At the free end of a brush roller, a 3 mm steel pin turns at 1,300 rpm in a sintered bush, 3 × 6 × 6 mm. We need the holder for that bush. It sits loose in the machine and comes out with the roller for cleaning.

Measure outward from the end of the roller's boss, on the axis. The pin ends at 10.1. From about 6 onward a fixed arch, 7.6 mm in radius and open below, lies over the holder. A removable cover has a rib 7.5 mm under the axis from 6.5 to 8.5, and a wall at 13.7. The roller's boss turns, so keep off it. The load is only about 2 N, but hair and grit must not reach the pin's end. Yearly need: 50,000, one a machine.

Arch and rib leave a round seat of about 15 mm, so the holder is a closed cup, 15 mm across at its mouth and 14.7 at its end. It is 12.8 mm long, which leaves about 0.9 mm to share between the turning boss and the end wall. The closed end, 2 mm thick, keeps hair off the pin's tip. Between the boss and the cup's mouth up to 0.9 mm of the pin stays bare; hair can wind on there, and has to be picked off when the roller is out for cleaning.

The bush is pressed into a central tube, where six small ribs crush to hold it without cracking the wall. Behind it the bore narrows to just under 4 mm and runs to 10.8, so the pin's tip stays free.

A solid body would sink as it cools, so a ring-shaped groove parts the tube from the outer wall. I mould it in acetal, which keeps its size in damp and slides in and out of the seat easily.

The model, in CadQuery:

```python
"""Bearing cap. Comes out with the roller; the removable cover holds it under the fixed arch.

z runs outward from the cup's mouth, which lies about 0.5 beyond the end of the roller's boss.
"""

from math import cos, degrees, radians, sin
import cadquery as cq


def step(at, length, angle):
    """The point that lies `length` from `at` in the direction `angle`."""
    return at[0] + length * cos(radians(angle)), at[1] + length * sin(radians(angle))


def ribbed(wp, at, r, crest, n=6):
    """A circle with n crush ribs or teeth of a knurl, whose crests lie at the radius `crest`."""
    half = min(degrees(0.4 / r), 140 / n)
    wp = wp.moveTo(*step(at, r, 15 - half))
    for a in range(15, 375, 360 // n):
        wp = (
            wp.lineTo(*step(at, crest, a))
            .lineTo(*step(at, r, a + half))
            .threePointArc(step(at, r, a + 180 / n), step(at, r, a + 360 / n - half))
        )
    return wp.close()


def turned(profile):
    """A profile of corners (r, z), revolved about the z axis."""
    return cq.Workplane("XZ").polyline(profile).close().revolve(360, (0, 0), (0, 1))


def bush_seat(at, d, mouth, end, lead):
    """The seat of a sintered bush of diameter d, which crushes its six ribs."""
    land = mouth + (lead if end > mouth else -lead)
    funnel = turned([(0, mouth), (d / 2 + 0.3, mouth), (d / 2 - 0.01, land), (0, land)]).translate((*at, 0))
    bore = ribbed(cq.Workplane("XY", origin=(0, 0, land)), at, d / 2 - 0.01, d / 2 - 0.17).extrude(end - land)
    return funnel.union(bore)


cap = (
    turned([(0, 12.8), (7.35, 12.8), (7.5, 0), (5.9, 0), (5.75, 10.8), (4.6, 10.8), (4.45, 0), (2.1, 0), (1.85, 10.8), (0, 10.8)])
    .faces(">Z").edges().fillet(1)
    .cut(bush_seat((0, 0), 6, 0, 6, 1))
)

result = cap
```
